On each side of a delivery robot, a rocker carries a drive wheel and a caster. This part holds the rocker's pivot in the welded steel chassis.

Datum: rocker mid-plane x = 0, drive axle y = 0 (rearward positive), ground z = 0.
- Chassis floor: top at z 31. Its front wall's inner face is at y −118, with a 3 mm inside bend. The rear bulkhead's face is at y 116.
- The front bulkhead's lower edge rests on this part at z 50, y −118 to −116.
- Pivot pin: 12 mm, along x, at y 95, z 48. An M4 screw at y 84, z 48 keeps it from turning.
- Rocker: 52 wide over its bushes, with 0.3 play a side; boss radius 12 at the pivot.
- Rubber buffer, 25 mm across, at y −45, held by an M6 screw from below.
- Two axle screws at y ±16 are tightened from below with a 5 mm key.
- Load: 1,200 N upward on the pin.
- 400 a year.

The pin needs support on both sides of the rocker, so I bend one channel from 3 mm S235, which welds to the chassis. Its inside width is 52 + 2 × 0.3 = 52.6 mm. The base lies on the chassis floor, and its top at z 34 clears the 12 mm boss by 2.

The walls stop at z 50 to carry the front bulkhead, then rise to 62 around the pivot. That leaves 8 mm of metal above the pin, where the load presses. Each wall takes 600 N on 12 × 3 mm, or 17 MPa.

Welding would pull two finished holes out of line, so the pivot is drilled and reamed through both walls afterwards. The lower front corners are cut away to clear the chassis bend. The base has a 6.6 mm hole for the buffer screw and two 8 mm holes for the key.

The part in build123d (millimetres):

```python
"""Bogie sill."""

from functools import cache
from build123d import *

UP = (0, 0, 1)
RIGHT = (1, 0, 0)
BACK = (0, 1, 0)
CLEAR = {3: 3.4, 4: 4.5, 5: 5.5, 6: 6.6, 8: 9}
PAN_T = 3
WELL_Z = 28
WELL_Y = 118
WELL_TOP = WELL_Z + PAN_T
BULKHEAD_T = 2
BULKHEAD_FACE = WELL_Y - BULKHEAD_T
CAP_SCREW_Y = 16
PIVOT_Y = 95
PIVOT_Z = 48
PIVOT_D = 12
CARRIER_W = 50
BUSH_LIP = 1
END_PLAY = 0.3
SILL_T, SILL_TOP, SILL_EAR_TOP, SILL_EAR_Y = 3, 50, 62, PIVOT_Y - 22
SILL_X = CARRIER_W / 2 + BUSH_LIP + END_PLAY + SILL_T
KEEPER_Y = 11
BUFFER_Y = -45


def on(point, way):
    """The place at point whose z axis runs along way."""
    return Location(Plane(point, z_dir=way))


def bent(plane, path, t, r=None):
    """The section of a sheet that lies to the left of path, with square bends of inside radius r."""
    path, r = [Vector(p) for p in path], r or t
    ways = [(b - a).normalized() for a, b in zip(path, path[1:])]
    lefts = [Vector(-w.Y, w.X) * t for w in ways]
    other = [p + n for p, n in zip(path, [lefts[0], *(a + b for a, b in zip(lefts, lefts[1:])), lefts[-1]])]
    turns_left = [a.cross(b).Z > 0 for a, b in zip(ways, ways[1:])]
    with BuildSketch(plane) as strip:
        with BuildLine():
            FilletPolyline(*path, radius=[r + t * left for left in turns_left])
            FilletPolyline(*other, radius=[r + t * (not left) for left in turns_left])
            Line(path[0], other[0])
            Line(path[-1], other[-1])
        make_face()
    return strip.sketch


def drill(d, points, way=UP, reach=1200):
    """Through holes along way, reach to either side of each point."""
    with Locations(*[on(p, way) for p in points]):
        Cylinder(d / 2, 2 * reach, mode=Mode.SUBTRACT)


CAP_SCREWS = [(0, -CAP_SCREW_Y, 0), (0, CAP_SCREW_Y, 0)]
PIVOT = (0, PIVOT_Y, PIVOT_Z)
KEEPER = (0, PIVOT_Y - KEEPER_Y, PIVOT_Z)


def sill_blank():
    """A channel on the pan's floor, with ears for the pivot."""
    with BuildPart() as sill:
        extrude(bent(Plane.XZ.offset(WELL_Y), [(-SILL_X, SILL_EAR_TOP), (-SILL_X, WELL_TOP), (SILL_X, WELL_TOP), (SILL_X, SILL_EAR_TOP)], SILL_T), amount=WELL_Y + BULKHEAD_FACE, dir=BACK)
        with BuildSketch(Plane.YZ):
            Polygon((-WELL_Y, SILL_TOP), (SILL_EAR_Y + SILL_TOP - SILL_EAR_TOP, SILL_TOP), (SILL_EAR_Y, SILL_EAR_TOP), (-WELL_Y, SILL_EAR_TOP), align=None)
            with Locations((-WELL_Y, WELL_TOP)):
                Rectangle(2 * (PAN_T + 1), 4 * SILL_T + 2)  # clears the pan's bend
        extrude(amount=SILL_X, both=True, mode=Mode.SUBTRACT)
        drill(8, CAP_SCREWS)
        drill(CLEAR[6], [(0, BUFFER_Y, 0)])
    return sill.part


@cache
def make_bogie_sill():
    with BuildPart() as sill:
        add(sill_blank())
        drill(PIVOT_D, [PIVOT], RIGHT)  # reamed in line after welding
        drill(4, [KEEPER], RIGHT)
    return sill.part


result = make_bogie_sill()
```
